- Swivel shaft of a mower's front caster. It also slides down when the mower is lifted, which moves a magnet away from a switch.
- Datum: underside of the fork's bridge; up is positive, mm.
- Fork: hole of 7.9 from 0 to 13; the stem carries it when it hangs.
- Bearings: two, bore 8, from 13 to 19 and from 42.5 to 48.5.
- Drop: 12, then it stops on the upper bearing's inner ring.
- Ring magnet 8.05 × 15 × 6, underside at about 65.5; after the drop it must stay at least 4.5 above the upper bearing, or it clings.
- Load: 95 N sideways at the wheel axle, 34 below the datum.
- Under the stem, the wheel passes 6 below the datum.
- Damp and gritty; 20,000 a year.

Sliding in two bearings in the damp calls for a smooth stainless pin. At this volume it is cold headed from 304, its grooves are rolled, and the shank is ground and passivated.

The shank is 7.97: free in the 8 mm bearings, and tight by 0.07 in the fork. The 95 N load acts 50 below the lower bearing's centre, so the stress is 95 × 50/49.7 mm³ = 96 MPa, well under the steel's yield of about 205.

A head 13 across and 2.5 thick carries the fork from below and still clears the wheel.

Three grooves, 7 across and 1 wide, take retaining clips. The lowest clip sits 12 above the upper bearing and ends the drop. The other two hold the magnet. Because its clip is 4 higher than the stop, the magnet ends 4.9 above the bearing. All three grooves lie above the bearings, where the stem is not bent.

The model, in CadQuery:

```python
"""Caster stem."""

import cadquery as cq

CASTER_DROP = 12  # the caster falls so far when the mower is lifted
POSTS = [(-351, 0, 110), (78, -127, 122), (78, 127, 122)]  # their feet
NOSE_TOP = POSTS[0][2]
SHAFT_D = 8
FORK_Z = 63
SWIVEL_FLANGE = 1.5
SWIVEL_Z = (76, NOSE_TOP + SWIVEL_FLANGE)  # outer faces of the two bearings; like FORK_Z, the underside of the fork's bridge, measured from the ground
RING_MAGNET = (8.05, 15, 6)  # between the stem's upper two clips
MAGNET_RISE = 4  # over the clip that ends the drop, so that the magnet can't cling to the upper bearing


def turned(profile):
    """A profile (r, z) revolved about z."""
    return cq.Workplane("XZ").polyline(profile).close().revolve(360, (0, 0, 0), (0, 1, 0))


def tube(bore, outside, z0, z1):
    return cq.Workplane("XY", origin=(0, 0, z0)).circle(outside / 2).circle(bore / 2).extrude(z1 - z0)


def pin_profile(d, head, thick, length):
    return [(0, -thick), (head / 2 - 0.4, -thick), (head / 2, 0.4 - thick), (head / 2, 0), (d / 2, 0), (d / 2, length - 0.5), (d / 2 - 0.5, length), (0, length)]


def headed_pin(d, head, thick, groove_d, groove_w, grooves, length):
    """Its head lies under z = 0; a clip's groove begins at each of grooves."""
    pin = turned(pin_profile(d, head, thick, length))
    for at in grooves:
        pin = pin.cut(tube(groove_d, d + 1, at, at + groove_w))
    return pin


CLIPS_Z = [SWIVEL_Z[1] + CASTER_DROP + up for up in (0, MAGNET_RISE, MAGNET_RISE + RING_MAGNET[2] + 1)]  # the lowest ends the caster's drop
STEM = (SHAFT_D - 0.03, 13, 2.5, 7, 1, [z - FORK_Z - 0.05 for z in CLIPS_Z], CLIPS_Z[-1] - FORK_Z + 3.5)  # it slides in its bearings

result = headed_pin(*STEM)
```
